An open toothed belt pulls a carriage plate to and fro. One end is already gripped under the plate; this part grips the other end and sets the tension. Datum: the plate's underside and its middle, y along the belt.

- Belt: 5 mm pitch, 10 mm wide, its 1.5 mm back against the plate and its 1.2 mm teeth down.
- Slots in the plate pass M3 screws 10 mm either side of the belt's centreline, at y = 47.5 and 67.5 mm. They allow 6 mm of movement inward and 2 mm outward.
- The fixed grip ends at y = 27 mm. It has an M4 thread facing this part, under the belt's centreline and 7.7 mm below the plate.
- A fixed bar lies 14 mm below the plate and is passed on every stroke.
- Tension: 200 N set, up to 340 N in use.
- 15 a year.

The part is a toothed block that pinches the belt against the plate. Eight grooves at 5 mm pitch, 4 mm wide and 1.4 mm deep, take the teeth. At 340 N each tooth carries about 43 N. Four M3 threads, 9 mm deep, flank the belt, and the block is 28 mm wide to hold them.

It is 42 mm long and starts at y = 34. Drawn in by the full 6 mm, it still stands 1 mm off the fixed grip.

A long M4 screw through the block pulls it toward the grip until the belt has its tension; then the M3 screws clamp it. The 4.5 mm hole lies midway between the grooves' floor and the underside, with 2.5 mm of metal on each side. The block's 11 mm thickness ends 12.5 mm below the plate and clears the bar by 1.5 mm.

It is milled from 6061 from two sides, drilled in a jig and anodised black.

The part in FreeCAD (millimetres):

```python
"""Belt tensioner. A screw draws it toward the gripper, in the plate's slots, until the belt pulls 200 N; then it is clamped.
No stroke leaves a strand with less than 60 N or more than 340.
Its top is z = 0, and lies 1.5 below the plate's underside, under the belt's back."""

import FreeCAD as App
import Part
from FreeCAD import Vector

BELT_PITCH = 5
CLAMP_SCREW = 10
GRIPPER, GRIPPER_Y = (28, 42, 11), 55
DRAW_SCREW_Z = -6.2
CLEAR = {3: 3.4, 4: 4.5, 5: 5.5, 6: 6.6}
Y = Vector(0, 1, 0)
Z = Vector(0, 0, 1)


def drilled(holes):
    """The room of holes, each (mouth, way in, diameter, depth)."""
    return [Part.makeCylinder(d / 2, depth, at, way) for at, way, d, depth in holes]


GROOVE_W = 4
GROOVE_DEPTH = 1.4
TENSIONER_SPOTS = [(i * CLAMP_SCREW, GRIPPER_Y + k * BELT_PITCH) for i in (-1, 1) for k in (-1.5, 2.5)]
TENSIONER_GROOVES = [GRIPPER_Y + (k + 0.5) * BELT_PITCH for k in range(-4, 4)]
PAD_FROM, PAD_TO = GRIPPER_Y - GRIPPER[1] / 2, GRIPPER_Y + GRIPPER[1] / 2
TENSIONER_TAPS = [(Vector(x, y, 0), -Z, 3, 9) for x, y in TENSIONER_SPOTS]
DRAW_HOLE = (Vector(0, PAD_TO, DRAW_SCREW_Z), -Y, CLEAR[4], GRIPPER[1])
holes = [*TENSIONER_TAPS, DRAW_HOLE]

pad = Part.makeBox(*GRIPPER, Vector(-GRIPPER[0] / 2, PAD_FROM, -GRIPPER[2]))
upright = [e for e in pad.Edges if abs(e.CenterOfMass.z + GRIPPER[2] / 2) < 1e-6]
pad = pad.makeFillet(1.5, upright)
grooves = [
    Part.makeBox(GRIPPER[0], GROOVE_W, 2 * GROOVE_DEPTH, Vector(-GRIPPER[0] / 2, y - GROOVE_W / 2, -GROOVE_DEPTH))
    for y in TENSIONER_GROOVES
]
pad = pad.cut(grooves)
pad = pad.cut(drilled(holes))

result = pad
Part.show(result)
```
